The stockpot needs its cover, 300 a year. Heights are from the underside of the pot's base, radii from its axis.

The pot is 346 mm in outside diameter, by up to a few tenths more or less from one to the next, and its rim is 344 mm up. The cover must go on cold over a boiling pot and come off freely, yet stay centred. It may turn. The pot's own handles rise to 296 mm at their grips, 40 to 56 mm out from the wall.

Two opposite handles go on the cover's side, each with four 4 mm rivets, 328 mm up, at 13.3 and 21 degrees either side of its middle. Their feet reach 11 mm above and below the rivets. Nothing may stand proud inside where it passes the rim.

Turned over, it serves as a shallow pan of at least 3.5 litres and is carried full. The shop has no large press.

A flat top with a plain skirt works both as cover and as pan, and it can be spun without a press. I use 1.5 mm copper, tinned inside for food. It weighs 1.9 kg.

The skirt is 44 mm deep. That gives the handles' feet a straight wall below the 9 mm shoulder and ends 10 mm above the pot's handles. As a pan it holds π × 173.75² × 42.5 mm³ = 4.0 litres.

Pots vary, so each lid is sized on its own pot to 1.5 mm of play on the diameter. Boiling takes 346 × 17e-6 × 80 = 0.5 mm of that. The rim meets the inside of the shoulder, which carries the lid.

The rivet holes are 4.2 mm, countersunk from inside to 6.2 mm, so the rivets finish flush and pass the rim. The countersink is 1 mm deep, two thirds of the sheet, which leaves metal for the rivet to pull on.

The part in OpenSCAD (millimetres):

```openscad
// Lid. Top down, as it is spun: z = 0 is the outside of its top, 350 mm above the underside of the pot's base.

$fn = 96;
WALL_FN = 360;  // for the large radii

HEIGHT = 350;
POT_R = 173;
LID_SKIRT = 44;
LID_CORNER = 9;
LID_T = 1.5;
LID_PLAY = 0.75;
LID_R = POT_R + LID_PLAY + LID_T;
LID_HANDLE_Z = 328;
LID_FOOT = [[10.3, -3, 12], [13.3, 0, 22], [21, 0, 18]];
LID_RIVET = 4;
RIVET_PLAY = 0.2;
LID_SINK = 6.2;  // the lid's rivets are flush inside, so that the skirt passes the rim

// Puts its children on a round wall, their z axis pointing outward.
module radial(angle, radius, z = 0) {
    rotate([0, 0, angle])
        translate([radius, 0, z])
            rotate([0, 90, 0])
                children();
}

function rivet_angles(foot, sides = [0, 180]) =
    [for (side = sides, way = [1, -1], i = [1 : len(foot) - 1]) side + way * foot[i][0]];

function arc(centre, r, from, to, steps = 24) =
    [for (i = [0 : steps])
        let (a = from + (to - from) * i / steps)
        centre + r * [cos(a), sin(a)]];

module shell() {
    corner = [LID_R - LID_CORNER, LID_CORNER];
    rotate_extrude($fn = WALL_FN)
        polygon(concat(
            [[0, 0]],
            arc(corner, LID_CORNER, -90, 0),
            [[LID_R, LID_SKIRT], [LID_R - LID_T, LID_SKIRT]],
            arc(corner, LID_CORNER - LID_T, 0, -90),
            [[0, LID_T]]
        ));
}

// Countersunk at 90 degrees, from z = 0 up.
module rivet_hole() {
    hole = LID_RIVET + RIVET_PLAY;
    sink = LID_SINK + 2 * LID_T;
    cylinder(d = hole, h = 3 * LID_T);
    cylinder(d1 = sink, d2 = hole, h = (sink - hole) / 2);
}

module lid() {
    difference() {
        shell();
        for (a = rivet_angles(LID_FOOT))
            radial(a, LID_R - 2 * LID_T, HEIGHT - LID_HANDLE_Z)
                rivet_hole();
    }
}

lid();
```
